The auger of a meat grinder pushes back with about 1,100 N while it turns at 175 rpm, and this part carries that thrust and guides the auger's shank. The datum is the flat floor at the back of the meat barrel, 51 mm across, from which a 24 mm bore runs 21.5 mm rearward to the drive shaft's nose. The auger's flat collar, 51.8 mm across, faces the floor 3 mm in front of it, and its 20 mm shank passes through the bore with a 0.8 mm radius at the collar. Meat fat is the only lubricant. The part comes out by hand at every wash and touches food. 1,500 a year, plus spares.

With only fat to run on, I want a plastic that slides dry on stainless steel: food-safe acetal with PTFE, turned from bar.

A flange 50 mm across and 3 mm thick fills the gap between collar and floor. Its face has about 1,500 mm² left after chamfer and grooves, so 1,100 N gives 0.73 MPa. At a mean radius of 18 mm the speed is 0.33 m/s, and the product is 0.24 MPa m/s, against about 0.4 that I allow for this grade. Wear is still to be tested.

Three grooves, 0.7 mm deep and open at the rim, lead fat onto the face. The sleeve is 23.84 mm outside and 20.2 mm inside, loose on both fits so that it slides out by hand. It ends 1 mm short of the drive shaft. A 0.8 mm chamfer clears the radius at the collar.

The part in CadQuery (millimetres):

```python
"""Thrust bush. Its axis is y, which runs rearward; the barrel's floor is at y = BORE_END (104.5), not at the origin."""

import math

import cadquery as cq

GEAR_Y = 158
CASE_FRONT = -49
SOCKET_L = 17
BORE_R = 26.5
BORE_END = 104.5
HEAD_BACK = GEAR_Y + CASE_FRONT
SPIGOT_END = HEAD_BACK + SOCKET_L
BUSH_T, BUSH_R, BUSH_FLANGE_R, SHANK_R = 3, 12, 25, 10
BUSH_Y = BORE_END - BUSH_T
FAT_GROOVES, FAT_GROOVE_R, FAT_GROOVE_DEEP, FAT_GROOVE_FROM = 3, 1.5, 0.7, 14  # they lead fat onto the thrust face

BUSH_END, BUSH_SLEEVE_R, BUSH_BORE_R = SPIGOT_END - 1, BUSH_R - 0.08, SHANK_R + 0.1
BUSH_OUTSIDE = [(BUSH_SLEEVE_R - 0.8, BUSH_END), (BUSH_SLEEVE_R, BUSH_END - 1.5), (BUSH_SLEEVE_R, BORE_END), (BUSH_FLANGE_R, BORE_END), (BUSH_FLANGE_R, BUSH_Y)]
BUSH_INSIDE = [(BUSH_BORE_R + 0.8, BUSH_Y), (BUSH_BORE_R, BUSH_Y + 0.8), (BUSH_BORE_R, BUSH_END)]

bush = (
    cq.Workplane("XY")
    .polyline(BUSH_OUTSIDE + BUSH_INSIDE)
    .close()
    .revolve(360, (0, 0, 0), (0, 1, 0))
)

# a round-nosed groove along Z
nose = FAT_GROOVE_R * math.sqrt(0.5)
groove = (
    cq.Workplane("XZ", origin=(0, BUSH_Y + FAT_GROOVE_DEEP - FAT_GROOVE_R, 0))
    .moveTo(0, FAT_GROOVE_FROM - FAT_GROOVE_R)
    .threePointArc((nose, FAT_GROOVE_FROM - nose), (FAT_GROOVE_R, FAT_GROOVE_FROM))
    .lineTo(FAT_GROOVE_R, BORE_R)
    .lineTo(0, BORE_R)
    .close()
    .revolve(360, (0, 0, 0), (0, 1, 0))
)
for i in range(FAT_GROOVES):
    bush = bush.cut(groove.rotate((0, 0, 0), (0, 1, 0), i * 360 / FAT_GROOVES))

result = bush
```
